- Carries a rubber buffer at the very end of a supported round rail and stops a carriage there.
- The shaft is 20 mm across. The web under it is 8 mm wide at the shaft and about 12 mm wide 14 mm below the axis.
- The carriage must be able to come within 44 mm of the shaft's end. The rail's first screws are 75 mm from that end.
- Buffer: 16 mm across, 15 mm long, M5 stud 8 mm long. It must meet a face that spans 10 to 27.8 mm above the shaft's axis.
- Load: up to 950 N, toward the shaft's end.
- Dusty workshop; one per machine, 12 a year.

The rail's screws lie too far in to hold this stop, so it clamps on the shaft. It is a fork milled from 6061-T6, 36 wide and 16 thick. A 20 mm bore fits the shaft, and a 14 mm mouth passes the web.

A 7 mm slit runs up from the bore and leaves a 6.5 mm bridge at the top, which lets one M5 screw, 14 mm above the axis, draw both legs onto the shaft. The buffer sits 10 mm to one side, because the slit takes the middle.

Only friction holds it. A 5 kN screw presses each leg on with about 3.6 kN, and at a coefficient of 0.15 that holds 1.1 kN against 950 N. The margin is small and must be tested. The stop is anodised black.

CAD program (OpenSCAD, mm):

```openscad
// Near stop. Its screw draws both legs onto the rail's shaft.

$fn = 96;

// M5
THREAD = 5;
PITCH = 0.8;
CORE = 4.2;
CLEAR = 5.5;

LEAD_IN = 0.5;
SBR_SHAFT = 20;
BUFFER_STUD = 8;
NEAR_STOP_THICK = 16;
NEAR_STOP_WIDTH = 36;
NEAR_STOP_LOW = -14;
NEAR_STOP_TOP = 54;
NEAR_BUFFER = [10, 21];
STOP_MOUTH = 14;
STOP_SLIT = 7;
STOP_SLIT_END = 44;
STOP_PINCH = 14;

eps = 0.01;

// A bore on Z with a lead-in at its mouth.
module seat(d, mouth) {
    translate([0, 0, -eps])
        cylinder(d = d, h = mouth + 2 * eps);
    translate([0, 0, mouth - LEAD_IN])
        cylinder(r1 = d / 2, r2 = d / 2 + LEAD_IN + eps, h = LEAD_IN + eps);
}

// A hole down from z = 0.
module hole(d, depth) {
    translate([0, 0, -depth])
        cylinder(d = d, h = depth + eps);
}

// Blind threads, drilled three pitches deeper.
module tapped(depth) {
    hole(THREAD, depth);
    hole(CORE, depth + 3 * PITCH);
}

module near_stop_outline() {
    r = NEAR_STOP_WIDTH / 2;
    translate([-r, NEAR_STOP_LOW])
        square([NEAR_STOP_WIDTH, NEAR_STOP_TOP - r - NEAR_STOP_LOW]);
    translate([0, NEAR_STOP_TOP - r])
        circle(r);
}

module slit_outline() {
    hull()
        for (y = [0, STOP_SLIT_END])
            translate([0, y])
                circle(d = STOP_SLIT);
}

difference() {
    linear_extrude(NEAR_STOP_THICK)
        near_stop_outline();

    seat(SBR_SHAFT, NEAR_STOP_THICK);  // SBR20 shaft

    translate([-STOP_MOUTH / 2, NEAR_STOP_LOW - eps, -eps])
        cube([STOP_MOUTH, -NEAR_STOP_LOW + eps, NEAR_STOP_THICK + 2 * eps]);

    translate([0, 0, -eps])
        linear_extrude(NEAR_STOP_THICK + 2 * eps)
            slit_outline();

    translate([0, STOP_PINCH, NEAR_STOP_THICK / 2])
        rotate([90, 0, 90])
            cylinder(d = CLEAR, h = NEAR_STOP_WIDTH + 2, center = true);

    translate([NEAR_BUFFER[0], NEAR_BUFFER[1], NEAR_STOP_THICK])
        tapped(BUFFER_STUD + 2);
}
```
